A blank panel covers an unused camera window in the front wall of a drone's electronics housing, and the joint must keep out rain and hose water. The window is 44 x 12 mm. From its centre, two M3 screws stand 36 mm to either side, passing 3.4 mm holes in the wall. The panel's back has a recess 84 x 17 mm with 7.5 mm corners, 1.3 mm deep, whose rim bears on the wall and sets the gap. The screws pull the panel down by hand; 6,000 seals are needed a year.

The panel's rim stops at a 1.3 mm gap, so I take 2 mm closed-cell foam, which is squeezed by about a third and needs little screw force. The outline is 83.6 x 16.6 mm, 0.2 mm inside the recess all round, so the foam drops in without buckling. I leave it whole across the window: the sheet itself then closes the opening, and 2.3 mm of foam still seals above and below it. The two screw holes are 3 mm, so they hug the threads and close off the wider holes in the wall. A steel-rule die cuts the shape in one stroke from sheet.

The part in CadQuery (millimetres):

```python
"""Panel gasket. Covers the camera's window and hugs both screws."""

import cadquery as cq

PANEL_W = 88
PANEL_H = 21
PANEL_SCREW_X = 36
THIN_SEAL_T = 2
PANEL_SCREWS = [(-PANEL_SCREW_X, 0), (PANEL_SCREW_X, 0)]
PANEL_SEAL = (PANEL_W - 4.4, PANEL_H - 4.4, PANEL_H / 2 - 3.2)

width, height, radius = PANEL_SEAL

gasket = (
    cq.Workplane("XY")
    .box(width, height, THIN_SEAL_T, centered=(True, True, False))
    .edges("|Z")
    .fillet(radius)
    .faces(">Z")
    .workplane(origin=(0, 0, 0))
    .pushPoints(PANEL_SCREWS)
    .hole(3)
)

result = gasket
```
